Four uprights join three wire rings into a loose guard round the burner of a gas urn. Taking the centre of the lowest ring as zero height, the second ring lies at 27.5 mm and the top ring at 55 mm. All are of 3 mm wire; the two lower ones have a centre radius of 107.8 mm, the top one 110.5 mm, and the uprights must leave the space inside the rings free. The guard carries only itself and the knocks of hands and glasses, in the flame's warmth and with hot drips, and it is seen from all sides. 80,000 uprights a year.

A straight piece of mild steel wire is enough, since the upright can pass outside the two lower rings and end under the top one. The rings fix its thickness. The lower rings reach out to 109.3 mm and the top ring is centred at 110.5 mm, which leaves 1.2 mm. Crossed wires sink about 0.3 mm into each other as they are resistance welded, so the radius is 1.5 mm: 3 mm wire, the same as the rings.

The length is 55.5 mm. It starts 2 mm below the lowest ring's centre, so that the crossing is complete, and ends at the top ring's underside at 53.5 mm. Both ends have a 0.4 mm chamfer. At the top this narrows the end face to 2.2 mm, which concentrates the welding current under the ring. The guard is chromed after welding, so the cut ends are covered too.

CAD program (FreeCAD, mm):

```python
"""Guard upright, standing along z. Its lower end is at z = 0, so the lowest ring's centre is at z = 2."""

import math
import FreeCAD as App
import Part
from FreeCAD import Vector

SHEET = 0.6
HOUSING_Z = 7
HOUSING_H = 86
DECK_Z = HOUSING_Z + HOUSING_H
SPACER_H = 9
SHIELD_R = 107.2
SHIELD_EDGE = 5
SHIELD_Z = DECK_Z + SPACER_H + SHEET
RING_R = 107.8
GUARD_WIRE = 3
RING_PITCH = 27.5
POST_END = 0.4
GUARD_Z = SHIELD_Z - SHIELD_EDGE + math.sqrt((SHIELD_EDGE + GUARD_WIRE / 2) ** 2 - (RING_R - SHIELD_R + SHIELD_EDGE) ** 2)
POST_Z = GUARD_Z - GUARD_WIRE / 2 - 0.5
TOP_RING_Z = GUARD_Z + 2 * RING_PITCH
POST_L = TOP_RING_Z - GUARD_WIRE / 2 - POST_Z

post = Part.makeCylinder(GUARD_WIRE / 2, POST_L, Vector(0, 0, 0), Vector(0, 0, 1))
end_edges = [e for e in post.Edges if isinstance(e.Curve, Part.Circle)]
result = post.makeChamfer(POST_END, end_edges)

Part.show(result)
```
